The front lip under the nose of a low concept car; five a year. Datum: front axle line x = 0, rearward positive, y from the middle, z from the ground.

- Hangs under two arms at y = ±330, each 20 wide, undersides at z 250, with M8 threads at x -680 and -625.
- The nose skin ends at z 251. At z 421 its inner face runs through x -778 at the middle, -720 at y ±500 and -646 at y ±700; the sheet lies outside that, 2 thick. The lip should show ahead of it and fade out at the sides.
- Arch rims stand at y ±905. The wheels need everything behind x -440.
- Radiator air enters from below: at least 350 cm² ahead of x -606, within y ±300. A hand also reaches through there to a release pull at y 200.
- Air load 0.6 kPa, up or down; spray and the odd scrape.
- Must come off from below, and be painted.

The lip is wide and held only near the middle, so its ends must not droop. I take ABS plate, 30 thick: it takes scrapes and paint, and is milled without a tool. From the arms to the tips is 573 mm. Own weight and air load on a strip about 240 deep bend the ends some 2.5 mm; a 15 mm plate would give about 16.

The front edge is one smooth curve, 40 mm ahead of that inner face in the middle, 48 at y 620 and about 8 at its ends. The skin covers 2 of the 40, so 38 shows in the middle. The sides end at y ±903, 2 mm inside the arch rims, and the rear edge at x -461 clears the wheels.

A 75 x 560 window with 20 mm corners gives about 420 cm² of air and lets a hand through. Four 9 mm holes take M8 bolts from below. The upper outer edge has an 8 mm chamfer, cut in the same setting.

The model, in CadQuery:

```python
"""Splitter. X and Y are the car's; the solid's Z runs up from its underside, which hangs 220 above the ground. The body's heights are from the ground."""

import math
import cadquery as cq

WHEELBASE = 2850
AXLES = (0, WHEELBASE)
SKIN = 2
ARCH_Z = 360
ARCH_RIM_R = 487
ARCH_Y = 917
NOSE_BOTTOM = 251
SILL_SEAM = 440
SIDE_HEIGHTS = (200, 350, 550, 750, 900, 1030, 1160, 1300, 1430, 1560)
SIDE_WIDTHS = {  # station: half width at each height
    -900: (872, 884, 892, 890, 870, 835, 790, 735, 680, 620),
    -450: (895, 905, 912, 912, 892, 852, 800, 742, 684, 620),
    0: (892, 900, 908, 912, 892, 848, 796, 742, 686, 622),
    450: (866, 862, 860, 850, 826, 797, 765, 727, 682, 625),
    750: (850, 842, 840, 836, 818, 790, 755, 715, 674, 622),
    1300: (850, 842, 844, 844, 828, 800, 760, 715, 668, 612),
    1900: (850, 844, 850, 852, 836, 805, 762, 708, 648, 580),
    2400: (846, 846, 852, 850, 834, 802, 756, 694, 626, 550),
    2850: (838, 840, 846, 845, 828, 796, 748, 680, 604, 520),
    3250: (800, 810, 820, 814, 788, 746, 690, 622, 546, 460),
    3700: (700, 715, 725, 718, 688, 642, 585, 520, 445, 365),
}
SPINE = [(-1000, 660), (-750, 808), (-500, 916), (-250, 984), (0, 1026), (200, 1072), (400, 1180), (700, 1330), (1000, 1458), (1400, 1542), (1900, 1562), (2400, 1544), (2900, 1486), (3400, 1392), (3800, 1300)]
FLANK_Y = 700
FLANK = [(-1000, 600), (-750, 750), (-500, 866), (-250, 940), (0, 982), (200, 1030), (400, 1128), (700, 1278), (1000, 1404), (1400, 1495), (1900, 1513), (2400, 1484), (2900, 1418), (3400, 1328), (3800, 1240)]
SHOULDER_BLEND = [(-1000, 300), (-500, 290), (0, 230), (400, 120), (1000, 90), (1900, 85), (2600, 110), (3200, 90), (3800, 70)]
NOSE_PROFILE = [(100, -765), (250, -780), (420, -778), (530, -760), (620, -741), (700, -758), (780, -752), (1000, -700), (1600, -500)]
NOSE_SWEEP = [(0, 0), (250, 12), (500, 58), (700, 132), (850, 208), (1000, 305), (1300, 560)]
RECESS_TOP, RECESS_Y, RECESS_FALL, RECESS_SLOPE = 415, 490, 0.62, 0.3
TAIL_PROFILE = [(100, 3460), (290, 3550), (450, 3605), (650, 3630), (850, 3630), (1020, 3604), (1300, 3540), (1600, 3500)]
TAIL_SWEEP = [(0, 0), (300, 20), (600, 92), (800, 185), (1000, 320), (1300, 600)]
HAUNCH = [(1500, 0), (1800, 0), (2100, 18), (2400, 52), (2850, 76), (3250, 76), (3700, 60)]
HAUNCH_TOP = [(1500, 900), (2200, 1055), (2500, 1108), (2900, 1135), (3300, 1118), (3700, 1060)]
FIN_PLAN = [(-900, 280), (-730, 400), (-550, 505), (-330, 596), (-100, 648), (170, 676), (500, 690)]
FIN_FROM, FIN_TO, FIN_HEIGHT, FIN_FLANK = -660, 190, 34, 36
BLADE_FROM, BLADE_TO, BLADE_Z, BLADE_HEIGHT, BLADE_DEPTH = 555, 2210, (258, 286), 44, 30
SPLITTER_T, SPLITTER_CHAMFER, SPLITTER_LIP = 30, 8, [(0, 40), (400, 46), (620, 48), (780, 34), (900, 2)]
SPLITTER_ARM_Y, SPLITTER_BOLTS_X, INTAKE = 330, (-680, -625), ((-700, -625), 560)


def curve(table):
    """The natural cubic spline through (t, value) pairs, run on straight beyond its ends."""
    ts, vs = zip(*table)
    bend, carry = [0.0] * len(ts), [0.0] * len(ts)
    for i in range(1, len(ts) - 1):
        a, b = ts[i] - ts[i - 1], ts[i + 1] - ts[i]
        pivot = 2 * (a + b) - a * carry[i - 1]
        carry[i] = b / pivot
        bend[i] = (6 * ((vs[i + 1] - vs[i]) / b - (vs[i] - vs[i - 1]) / a) - a * bend[i - 1]) / pivot
    for i in range(len(ts) - 2, 0, -1):
        bend[i] -= carry[i] * bend[i + 1]

    def value(t):
        i = min(max(sum(knot <= t for knot in ts) - 1, 0), len(ts) - 2)
        h = ts[i + 1] - ts[i]
        b = (t - ts[i]) / h
        a = 1 - b
        return a * vs[i] + b * vs[i + 1] + ((max(a, 0) ** 3 * (b > 0) + (b <= 0) - a) * bend[i] + (max(b, 0) ** 3 * (a > 0) + (a <= 0) - b) * bend[i + 1]) * h * h / 6
    return value


def symmetric(table):
    return curve([(-t, v) for t, v in table[:0:-1]] + table)


def blend(a, b, width):
    """The larger of a and b, rounded over that width."""
    return max(a, b) + max(width - abs(a - b), 0) ** 3 / (6 * width * width)


def ease(t):
    t = min(max(t, 0), 1)
    return t ** 3 * (10 - 15 * t + 6 * t * t)


spine, flank, shoulder_blend, fin_plan = curve(SPINE), curve(FLANK), curve(SHOULDER_BLEND), curve(FIN_PLAN)
nose_profile, tail_profile, haunch, haunch_top = curve(NOSE_PROFILE), curve(TAIL_PROFILE), curve(HAUNCH), curve(HAUNCH_TOP)
nose_sweep = symmetric(NOSE_SWEEP)
tail_sweep = symmetric(TAIL_SWEEP)
waterlines = [curve([(x, row[k]) for x, row in SIDE_WIDTHS.items()]) for k in range(len(SIDE_HEIGHTS))]
shares = [curve([(z, float(z == level)) for z in SIDE_HEIGHTS]) for level in SIDE_HEIGHTS]


def half_width(x, z):
    """The body side: its waist, the haunch over the rear wheel, the flares to the arch rims and the blade in the sill."""
    y = sum(line(x) * share(z) for line, share in zip(waterlines, shares))
    if x > HAUNCH[0][0]:
        y += haunch(x) * ease((x - HAUNCH[0][0]) / 400) * math.tanh(blend(haunch_top(x) - z, 0, 70) / 75)
    beyond_rim = min(math.hypot(x - axle, max(z - ARCH_Z, 0)) for axle in AXLES) - ARCH_RIM_R
    y += (ARCH_Y - SKIN - y) * (1 - ease((beyond_rim + 60) / 300))
    along = (x - BLADE_FROM) / (BLADE_TO - BLADE_FROM)
    if 0 < along < 1 and z < SILL_SEAM:
        full = ease(along / 0.16) * ease((1 - along) / 0.24)
        rise = (z - BLADE_Z[0] - along * (BLADE_Z[1] - BLADE_Z[0])) / (BLADE_HEIGHT * (0.5 + 0.5 * full))
        y += BLADE_DEPTH * full * (blend(1 - rise, 0, 0.35) - blend(-rise, 0, 0.4) * 1.25)
    return y


def body(x, y, z, inboard=False):
    """Negative inside the skin, positive outside. Inboard of the bonnet's two fins the top falls steeply, outboard it runs out into the wings."""
    top = spine(x) + (flank(x) - spine(x)) * (y / FLANK_Y) ** 2
    if FIN_FROM < x < FIN_TO:
        height, off = FIN_HEIGHT * math.sin(math.pi * (x - FIN_FROM) / (FIN_TO - FIN_FROM)) ** 1.6, abs(y) - fin_plan(x)
        top += height * (math.tanh(blend(1 + off / FIN_FLANK, 0, 0.9) / 2) / math.tanh(0.5) if inboard else 1 - math.tanh(off / 200))
    recess = blend(RECESS_TOP - RECESS_FALL * blend(abs(y) - RECESS_Y, 0, 90) - z, 0, 22)
    nose = nose_profile(z) + nose_sweep(y) + RECESS_SLOPE * recess
    hull = blend(abs(y) - half_width(x, z), z - top, shoulder_blend(x))
    return blend(blend(hull, nose - x, 130), x - tail_profile(z) + tail_sweep(y), 170)


def crossing(f, low, high):
    """Where f, which rises, passes zero between low and high."""
    a, b = f(low), f(high)
    if a >= 0 or b <= 0:
        return low if a >= 0 else high
    for _ in range(40):
        t = (low * b - high * a) / (b - a)
        if abs(v := f(t)) < 0.002:
            break
        low, a, high, b = (t, v, high, b * (1 - v / a if v / a < 1 else 0.5)) if v < 0 else (low, a * (1 - v / b if v / b < 1 else 0.5), t, v)
    return t


def splitter_edge():
    lip = symmetric(SPLITTER_LIP)
    rear = -ARCH_RIM_R - 4
    return [(crossing(lambda x: -body(x, y, NOSE_BOTTOM + 170), -900, rear) - lip(y), y) for y in range(-880, 881, 80)], rear


def make_splitter():
    front, rear = splitter_edge()
    piece = (
        cq.Workplane("XY")
        .spline(front)
        .lineTo(rear + 18, 903)
        .lineTo(rear + 30, 903)
        .lineTo(rear + 30, -903)
        .lineTo(rear + 18, -903)
        .close()
        .extrude(SPLITTER_T)
        .faces(">Z")
        .edges()
        .chamfer(SPLITTER_CHAMFER)
    )
    (x0, x1), width = INTAKE
    intake = (  # the radiator's air
        cq.Workplane("XY")
        .moveTo((x0 + x1) / 2, 0)
        .rect(x1 - x0, width)
        .extrude(SPLITTER_T)
        .edges("|Z")
        .fillet(20)
    )
    bolts = (
        cq.Workplane("XY")
        .pushPoints([(x, y) for x in SPLITTER_BOLTS_X for y in (-SPLITTER_ARM_Y, SPLITTER_ARM_Y)])
        .circle(9 / 2)
        .extrude(SPLITTER_T)
    )
    return piece.cut(intake).cut(bolts)


result = make_splitter()
```
